This case walls a 96-well plate washer's bay off from drives and electrics; 1,000 a year justify one large tool, 80 W must escape, and staff wipe it with 70% ethanol. In mm from its left (x), front (y) and rim (z), the base has M4 threads at x 3 (y 70/320, z 17) and y 382 (x 20/480, z 25/90) and seats for 3.9 screws at x 468 (y 45/165, z 7.5) on the bay's floor, a tray (x 138–486, y 8–189, z 7.5) with 6 mm lips at left, right and rear. It carries a 154 x 94 touchscreen (x 91, y 54, z 144, tilted 35°), whose 138 x 77 body goes through the wall, and a lid 303 wide, 3 thick on hinge feet with M3 threads at x 253/407, y 196.5/205.5, z 172, and clears the plate carrier (x 146–461, y 25–165, z to 41), its bracket behind (x 200–380, z to 20), the drives (from y 191, z to 134), the head's arm (x 305–309, z to 98), hoses to the left (y 85–105, z to 93) and rear fittings, a 50 mm fan among them (x 35–465, z to 83).

The case encloses the drives, yet a carrier, a bracket, an arm and hoses must pass its inner walls. At 1,000 a year a mould pays, so it is injection moulded in ABS V0 with an even 3 mm wall and painted white.

Outer and bay walls lean 1° and the lid's recess 0.5°, so the part leaves the mould. The openings for the moving parts, hoses and rear fittings run out at the rim; closed windows there would each need a slide. Only the vents need one. The six screw holes in the left and rear walls are drilled.

The right wall has 131 slots of 15 x 2.5 mm: 131 x 36 = 4,700 mm² for air. The lid's recess is 4 mm deep, which leaves 1 mm for bumpers under a flush lid. The screen's window is 140 x 82 mm, so the screen's frame overlaps it for a seal: by about 7 mm at the sides and below, and 5 mm above. It is cut upright through the sloping wall; centred on the screen, it would touch the screen's body at its upper edge and leave 3 mm free below. So it lies 1.5 mm further up the slope than the screen, which leaves about 1.5 mm free at both edges. Two lugs take the screws from below.

CAD program (CadQuery, mm):

```python
"""Housing. z counts from the bench, 24 mm below the rim."""

from math import cos, radians, sin, tan
import cadquery as cq

WIDTH, DEPTH, RIM, TOP = 500, 386, 24, 208
WALL, DRAFT, SEAT_DRAFT = 3, 1, 0.5
KNEE, SLOPE = 131, 35
KNEE_R, BROW_R, BACK_R, EDGE_R = 15, 40, 10, 7
LEAN = tan(radians(DRAFT))
KNEE_Y = (KNEE - RIM) * LEAN
BROW_Y = KNEE_Y + (TOP - KNEE) / tan(radians(SLOPE))
SEAT_X, SEAM_Y = (177, 483), 214  # the recess that the cover lies in
BUMPER = (6, 1, 30)
BAY_X, BAY_Y, SHELF_Z = (188, 475), 182, 196
VENT, VENT_PITCH, VENT_FIRST = (15, 2.5), (22.5, 12), (57, 47)
VENT_ROWS = [6, 7, 8] + [10] * 11
EAR_W, EAR_X, EAR_BOSS, EAR_PILOT = 16, 468, (9, 15), (3.1, 13)
PANEL_NOTCH = (32, 468, 110)
LEFT_SCREWS, REAR_SCREWS = [(70, 17), (320, 17)], [(x, v) for x in (20, 480) for v in (25, 90)]
COVER_T = 3
COVER_X = sum(SEAT_X) / 2
HINGE_SPAN = 154
HINGE_Y = SEAM_Y - 1.5
HINGE_X = [COVER_X - HINGE_SPAN / 2, COVER_X + HINGE_SPAN / 2]
STRAP_HOLES = [(0, -7), (0, -16)]
SCREEN_X = 91
SCREEN_UP = 64
WINDOW_UP = SCREEN_UP + 1.5  # the upright cut runs down the slope on its way in, so the window lies higher than the screen
WINDOW = (140, 82)
THIN = 1.5
THICK = 3
POST_H = 6
DECK_Z = RIM + POST_H + THIN
EAR_POSTS = [(EAR_X, y) for y in (45, 165)]
HEAD_Y = 95
CLEAR = {3: 3.4, 4: 4.5}
REAR = cq.Plane((0, DEPTH - WALL, RIM), (1, 0, 0), (0, -1, -LEAN))  # outside of the rear panel, z inward
LEFT = cq.Plane((WALL, 0, RIM), (0, 1, 0), (1, 0, -LEAN))  # outside of the left flange, z inward
FACIA = (SCREEN_X, KNEE_Y + WINDOW_UP * cos(radians(SLOPE)), KNEE + WINDOW_UP * sin(radians(SLOPE)))  # middle of the window


def shifted(points, x, y):
    return [(x + u, y + v) for u, v in points]


def rounded(*corners):
    """A polygon from corners (x, y) or (x, y, radius)."""
    face = cq.Face.makeFromWires(cq.Wire.makePolygon([cq.Vector(*c[:2]) for c in corners], close=True))
    for x, y, r in (c for c in corners if len(c) == 3):
        corner = min(face.Vertices(), key=lambda v: (v.Center() - cq.Vector(x, y)).Length)
        face = face.fillet2D(r, [corner])
    return face.outerWire()


def prism(plane, section, start, end):
    """A section on plane XY, YZ or XZ, drawn out from start to end along the third axis."""
    way = -1 if plane == "XZ" else 1
    return (
        cq.Workplane(plane)
        .workplane(offset=way * start)
        .placeSketch(cq.Sketch().face(section))
        .extrude(way * (end - start))
    )


def holes(plane, points, d):
    """Pins that cut holes through a sheet at the plane."""
    return cq.Workplane(plane).pushPoints(points).circle(d / 2).extrude(2 * THICK, both=True)


def turned(*profile):
    """A body of revolution about z from points (diameter, z)."""
    return (
        cq.Workplane("XZ")
        .polyline([(d / 2, z) for d, z in profile])
        .close()
        .revolve(360, (0, 0, 0), (0, 1, 0))
    )


def side_view(inset):
    below = 20
    view = rounded((-below * LEAN, RIM - below), (DEPTH + below * LEAN, RIM - below), (DEPTH - (TOP - RIM) * LEAN, TOP, BACK_R),
                   (BROW_Y, TOP, BROW_R), (KNEE_Y, KNEE, KNEE_R))
    return view.offset2D(-inset)[0] if inset else view


def front_view(x0, x1, draft):
    """All between x0 and x1 at the rim, leaning in by the draft."""
    lean = tan(radians(draft))
    corners = [(x0 - RIM * lean, 0), (x1 + RIM * lean, 0), (x1 - TOP * lean, TOP + RIM), (x0 + TOP * lean, TOP + RIM)]
    return prism("XZ", rounded(*corners), -10, DEPTH + 10)


def hull(inset):
    """The housing as a solid: its outside, or with an inset the room in it."""
    core = prism("YZ", side_view(COVER_T + BUMPER[1] + inset), 0, WIDTH)
    back, seam, shelf = BAY_Y + inset, SEAM_Y + inset, SHELF_Z - inset
    upper = [(seam, shelf), (seam + (TOP + 5 - shelf) * LEAN, TOP + 5), (-5, TOP + 5)]
    seat = (
        prism("YZ", rounded((-5, RIM - 5), (seam, RIM - 5), *upper), 0, WIDTH)
        .intersect(front_view(SEAT_X[0] - inset, SEAT_X[1] + inset, -SEAT_DRAFT))
        .cut(core)
    )
    bay = (
        prism("YZ", rounded((-5, DECK_Z), (back, DECK_Z), (back + (shelf - DECK_Z) * LEAN, shelf), *upper), 0, WIDTH)
        .intersect(front_view(BAY_X[0] - inset, BAY_X[1] + inset, -DRAFT))
    )
    above_rim = cq.Workplane(origin=(-10, -10, RIM)).box(WIDTH + 20, DEPTH + 20, TOP, centered=False)
    return (
        prism("YZ", side_view(inset), -5, WIDTH + 5)
        .intersect(front_view(inset, WIDTH - inset, DRAFT))
        .edges()
        .filter(lambda e: e.BoundingBox().xlen < 10 and e.Center().z > RIM)
        .fillet(EDGE_R - inset)
        .intersect(above_rim)
        .cut(seat)
        .cut(bay)
    )


def notch(u0, u1, top, r):
    """An opening that runs out at the rim, with draft."""
    flare = top * 2 * LEAN
    return rounded((u0 - flare, 0), (u1 + flare, 0), (u1, top, r), (u0, top, r))


def vents():
    points = [(c * VENT_PITCH[0], r * VENT_PITCH[1]) for c, rows in enumerate(VENT_ROWS) for r in range(rows)]
    return (
        cq.Workplane("YZ", origin=(WIDTH, 0, 0))
        .pushPoints(shifted(points, *VENT_FIRST))
        .slot2D(*VENT)
        .extrude(-2.5 * WALL)
    )


def ears():
    """Two lugs at the foot of the bay's right wall, whose bosses take screws from below."""
    part = cq.Workplane()
    boss = turned((0, 0), (EAR_BOSS[0], 0), (EAR_BOSS[0] - 2 * EAR_BOSS[1] * LEAN, EAR_BOSS[1]), (0, EAR_BOSS[1]))
    lugs = []
    for x, y in EAR_POSTS:
        outline = rounded((x - 6, y - EAR_W / 2, 5), (BAY_X[1] + 1, y - EAR_W / 2), (BAY_X[1] + 1, y + EAR_W / 2), (x - 6, y + EAR_W / 2, 5))
        lugs.append(prism("XY", outline, DECK_Z, DECK_Z + WALL).union(boss.translate((x, y, DECK_Z))))
    part = lugs[0].union(lugs[1])
    return part


def ear_pilots():
    pilot = turned((0, 0), (EAR_PILOT[0] + 0.2, 0), EAR_PILOT, (0, EAR_PILOT[1]))
    return [pilot.translate((x, y, DECK_Z)) for x, y in EAR_POSTS]


HINGE_SCREWS = [p for x in HINGE_X for p in shifted(STRAP_HOLES, x, HINGE_Y)]


def housing_moulding():
    """The shell before its vents and the screw holes in its left and rear walls."""
    part = hull(0).cut(hull(WALL))
    part = part.cut(prism("XZ", rounded((BAY_X[0] - 1, 0), (BAY_X[1] + 1, 0), (BAY_X[1], DECK_Z + 0.5), (BAY_X[0], DECK_Z + 0.5)), 0, 8))
    # The carrier's bracket and the head's arm pass through the back wall, the carrier and the hoses through the left one
    for opening in (notch(196, 384, 48, 4), notch(239, 356, 93, 4), notch(298, 316, 124, 4)):
        part = part.cut(prism("XZ", opening, BAY_Y - 1, BAY_Y + 3 * WALL))
    for opening in (notch(HEAD_Y - 74, HEAD_Y + 74, 73, 6), notch(HEAD_Y - 14, HEAD_Y + 14, 124, 12)):  # one opening
        part = part.cut(prism("YZ", opening, BAY_X[0] - 2 * WALL, BAY_X[0] + 1))
    part = part.cut(prism("XZ", notch(*PANEL_NOTCH, 8), DEPTH - 3 * WALL, DEPTH + 1))
    window = (
        cq.Workplane("XY", origin=(FACIA[0], FACIA[1], FACIA[2] - 40))
        .rect(WINDOW[0] + 80 * LEAN, WINDOW[1] * cos(radians(SLOPE)) + 80 * LEAN)
        .extrude(80, taper=DRAFT)
    )
    part = part.cut(window).union(ears())
    for pilot in ear_pilots():
        part = part.cut(pilot)
    return part.cut(holes(cq.Plane((0, 0, SHELF_Z), (1, 0, 0), (0, 0, 1)), HINGE_SCREWS, CLEAR[3]))


result = (
    housing_moulding()
    .cut(vents())
    .cut(holes(LEFT, LEFT_SCREWS, CLEAR[4]))
    .cut(holes(REAR, REAR_SCREWS, CLEAR[4]))
)
```
